- The visible metal front of a powered artificial knee. It also ties the two side links together and carries both of the knee's end stops.
- Datum: the drive's axis at mid-width; x back, z up, knee straight.
- Side links: inner faces at y ±39, each with M4 screws at (x −12, z 62) and (x −18, z 103).
- A drum of 45 mm radius turns inside it, about the datum.
- As the knee bends, two rear links swing in between the side links, with their outer faces at y ±30.
- Extension stop: a 16 × 40 × 4 mm rubber pad sits at x −21 with its top at z 111. The knee block, which hinges between the side links, lands there with a nose 50 mm wide. Metal must take over after 1 mm of squeeze. Load 2.8 kN.
- Flexion stop: after 70° of turn it meets a 12 mm bumper, which stands 1.5 mm proud of a metal horn on the drum. The horn is 18 mm wide, and its root is rounded by 4.5 mm. On this part the contact is at x −46, z 28, on a face that looks 70° up from rearward. Load 4.3 kN, if the drive runs onto it at full torque.
- Smooth, domed and polished in front; sweat and splashes.
- 150 a year.

A thin double-curved shell with a ledge, a rib and tabs inside would waste most of a billet. At 150 a year a wax die is worth making, so it is investment cast in A356 and heat treated to T6. The front is then polished.

The wall is 2.2 mm. The rear is cut to a 47.5 mm radius, which leaves 2.5 mm round the drum.

The ledge under the pad is 8 mm thick with its top at z 107, and reaches from link to link. Beside the pad stand two lands 3 mm high, so metal meets metal once the 4 mm pad has given 1 mm. A web at each end ties the ledge to the tab below it, so all four screws share the stop's load.

The flexion rib is a solid part of the shell. Its edge nearest the drum is bevelled by 4 mm to clear the root of the stop that it meets. The tabs and ledge ends are cast with 0.8 mm of stock and milled to 78 mm, the links' span.

The model, in build123d:

```python
"""Knee shield."""

import math
from build123d import *

KNEE_DRIVE_RANGE = 70  # the side links turn 70 and the block 53 more on them: 123 degrees of knee flexion
PITCH = {2.5: 0.45, 3: 0.5, 4: 0.7, 5: 0.8, 6: 1, 8: 1.25}
LINK_Y = 39
STOP_X, STOP_Z, STOP_PAD, STOP_GIVE = -21, 107, (16, 40, 4), 1  # extension stop: a pad of 80 Shore A, and metal once it has given 1
BUMPER_PROUD = 1.5
HORN_X = 12
RIB_X, RIB_Z, RIB_BEVEL = HORN_X - BUMPER_PROUD, 49, 4  # the rib as it meets the bumper; its bevel clears the horn's root
RIB = [(-30, 20, 0), (RIB_X - RIB_BEVEL, RIB_Z - RIB_BEVEL, 0), (RIB_X, RIB_Z, 0), (RIB_X, 80, 0), (-30, 80, 0)]
NOSE_X = (STOP_X - STOP_PAD[0] / 2, STOP_X + STOP_PAD[0] / 2)
SHIELD_X, SHIELD_EDGE, SHIELD_WALL, DRUM_ROOM = -16, -26, 2.2, 47.5
SHIELD_ROWS = [(14, -51, 35), (28, -55, 41), (50, -58, 44), (75, -56, 44), (98, -48, 41), (116, -38, 36)]  # z, front, half width
LEDGE_X, LEDGE_T, LAND_Y = NOSE_X[1], 8, (21.5, 27)  # the extension stop's ledge, and its metal lands beside the pad
SHIELD_WEB_Y = 36  # a web from each end of the ledge to the tab under it shares the stop's load among the screws
TAB_SCREW, LEDGE_SCREW = (-12, 62), (-18, STOP_Z - LEDGE_T / 2)  # near the arms' neutral axis, and in the slack corner of their bend
SHIELD_SCREWS, SHIELD_TAB_R, SHIELD_TAB_Y = [TAB_SCREW, LEDGE_SCREW], 6, 31


def polar(r, degrees):
    return r * math.cos(math.radians(degrees)), r * math.sin(math.radians(degrees))


def at(x, y, z, out=(0, 0, 1)):
    """A place on a face, looking out of it: holes go in and screws stand there."""
    return Location(Plane((x, y, z), z_dir=out))


def side(y):
    """A sketch plane across the leg at y, with x and z as its axes."""
    return Plane.XZ.offset(-y)


def belt(rims, plane=Plane.XY):
    """The outline of a belt laid anticlockwise round circles (x, y, radius); a negative radius is a hollow."""
    runs = []
    for (x0, y0, r0), (x1, y1, r1) in zip(rims, rims[1:] + rims[:1]):
        way = math.atan2(y1 - y0, x1 - x0) + math.asin((r0 - r1) / math.hypot(x1 - x0, y1 - y0))
        out = Vector(math.sin(way), -math.cos(way))
        runs.append((Vector(x0, y0) + out * r0, Vector(x1, y1) + out * r1))
    with BuildSketch(plane) as sketch:
        with BuildLine():
            for (start, end), (onward, _) in zip(runs, runs[1:] + runs[:1]):
                Line(start, end)
                if (onward - end).length > 1e-6:
                    TangentArc(end, onward, tangent=end - start)
        make_face()
    return sketch.sketch


def rounded(corners, plane=Plane.XY):
    """A polygon through (x, y, corner radius)."""
    with BuildSketch(plane) as sketch:
        Polygon(*(c[:2] for c in corners), align=None)
        for x, y, r in corners:
            if r:
                fillet(sketch.vertices().sort_by_distance((x, y, 0))[0], r)
    return sketch.sketch


def oblong(x0, x1, y0, y1, r=0, plane=Plane.XY):
    return rounded([(x0, y0, r), (x1, y0, r), (x1, y1, r), (x0, y1, r)], plane)


def disc(x, y, r, plane=Plane.XY):
    with BuildSketch(plane) as sketch:
        with Locations((x, y)):
            Circle(r)
    return sketch.sketch


def hole(d, depth):
    Cylinder(d / 2, depth, align=(Align.CENTER, Align.CENTER, Align.MAX), mode=Mode.SUBTRACT)


def tapped(d, depth):
    """A blind thread, with the tap drill's run-out."""
    hole(d, depth)
    hole(d - PITCH[d], depth + 2 * PITCH[d])


def oval(z, front, back, half, fullness):
    """A level section: 2 is an ellipse, 3 and more are fuller."""
    def point(turn):
        c, s = polar(1, turn)
        reach = (abs(c) ** fullness + abs(s) ** fullness) ** (-1 / fullness)
        return (front + back) / 2 + (back - front) / 2 * c * reach, half * s * reach

    with BuildSketch(Plane.XY.offset(z)) as sketch:
        with BuildLine():
            Spline(*(point(turn) for turn in range(0, 360, 15)), periodic=True)
        make_face()
    return sketch.sketch


def inside(rows, wall, lid=False):
    """The rows of the room in a cover; it runs out at both ends unless the top is a lid."""
    room = []
    for k, (z, front, back, half, fullness) in enumerate(rows):
        low, high = rows[max(k - 1, 0)], rows[min(k + 1, len(rows) - 1)]
        slopes = [abs(high[i] - low[i]) / (high[0] - low[0]) for i in (1, 2, 3)]
        lean = math.atan(sum(slopes) / 3)
        steps = [wall * math.cos(lean)] * 3 if lid else [wall * math.hypot(1, s) for s in slopes]
        room.append([z - wall * math.sin(lean) * lid, front + steps[0], back - steps[1], half - steps[2], fullness])
    room[0][0] = rows[0][0] - 1
    room[-1][0] += 0 if lid else 1
    return [tuple(row) for row in room]


def skin(rows):
    with BuildPart() as body:
        loft([oval(*row) for row in rows])
    return body.part


def dome_rows(rows, middle):
    return [(z, front, 2 * middle - front, half, 2.4) for z, front, half in rows]


Y = Vector(0, 1, 0)
Z = Vector(0, 0, 1)
TAB_HOLES, LEDGE_HOLES = ([at(x, way * LINK_Y, z, Y * way) for way in (-1, 1)] for x, z in SHIELD_SCREWS)
SHIELD_TAB_Z = (TAB_SCREW[1] - SHIELD_TAB_R, TAB_SCREW[1] + SHIELD_TAB_R)
SHIELD_WEB_Z = (SHIELD_TAB_Z[1], STOP_Z - LEDGE_T)


def shield_front():
    """All that lies ahead of the shield's rim."""
    with BuildPart() as front:
        extrude(oblong(-90, SHIELD_EDGE, -10, 140, 0, Plane.XZ), 70, both=True)
        extrude(disc(0, 0, DRUM_ROOM, Plane.XZ), 70, both=True, mode=Mode.SUBTRACT)
    return front.part


def shield_room():
    with BuildPart() as room:
        add(skin(inside(dome_rows(SHIELD_ROWS, SHIELD_X), SHIELD_WALL)))
        extrude(oblong(-90, 0, -60, 60, 0, Plane.XY.offset(STOP_Z)), LEDGE_T, dir=-Z, mode=Mode.SUBTRACT)
        for way in (-1, 1):
            extrude(oblong(-90, 0, *SHIELD_TAB_Z, 0, side(way * SHIELD_TAB_Y)), 30, dir=Y * way, mode=Mode.SUBTRACT)
            extrude(oblong(-90, 0, *SHIELD_WEB_Z, 0, side(way * SHIELD_WEB_Y)), 30, dir=Y * way, mode=Mode.SUBTRACT)
            extrude(oblong(-90, 0, way * LAND_Y[0], way * LAND_Y[1], 0, Plane.XY.offset(STOP_Z)), STOP_PAD[2] - STOP_GIVE, dir=Z, mode=Mode.SUBTRACT)
        rib = Rot(0, 0, KNEE_DRIVE_RANGE) * rounded(RIB)  # the flexion stop
        extrude(Plane.XZ * rib, 60, both=True, mode=Mode.SUBTRACT)
    return room.part


def shield_tabs(stock):
    reach = LINK_Y + stock
    with BuildPart() as tabs:
        extrude(oblong(SHIELD_EDGE, LEDGE_X, -reach, reach, 0, Plane.XY.offset(STOP_Z)), LEDGE_T, dir=-Z)
        for way in (-1, 1):
            outline = [(SHIELD_EDGE, SHIELD_TAB_Z[0], 0), (*TAB_SCREW, SHIELD_TAB_R), (SHIELD_EDGE, SHIELD_TAB_Z[1], 0)]
            extrude(belt(outline, side(way * SHIELD_TAB_Y)), reach - SHIELD_TAB_Y, dir=Y * way)
            extrude(oblong(SHIELD_EDGE, LEDGE_X, *SHIELD_WEB_Z, 0, side(way * SHIELD_WEB_Y)), reach - SHIELD_WEB_Y, dir=Y * way)
            extrude(oblong(*NOSE_X, way * LAND_Y[0], way * LAND_Y[1], 0, Plane.XY.offset(STOP_Z)), STOP_PAD[2] - STOP_GIVE, dir=Z)
    return tabs.part


def shield_casting(stock=0.0):
    with BuildPart() as shield:
        add(skin(dome_rows(SHIELD_ROWS, SHIELD_X)))
        add(shield_room(), mode=Mode.SUBTRACT)
        add(shield_front(), mode=Mode.INTERSECT)
        add(shield_tabs(stock))
    return shield.part


with BuildPart() as shield:
    add(shield_casting())
    with Locations(*TAB_HOLES):
        hole(4, LINK_Y - SHIELD_TAB_Y)
    with Locations(*LEDGE_HOLES):
        tapped(4, 9.5)

result = shield.part
```
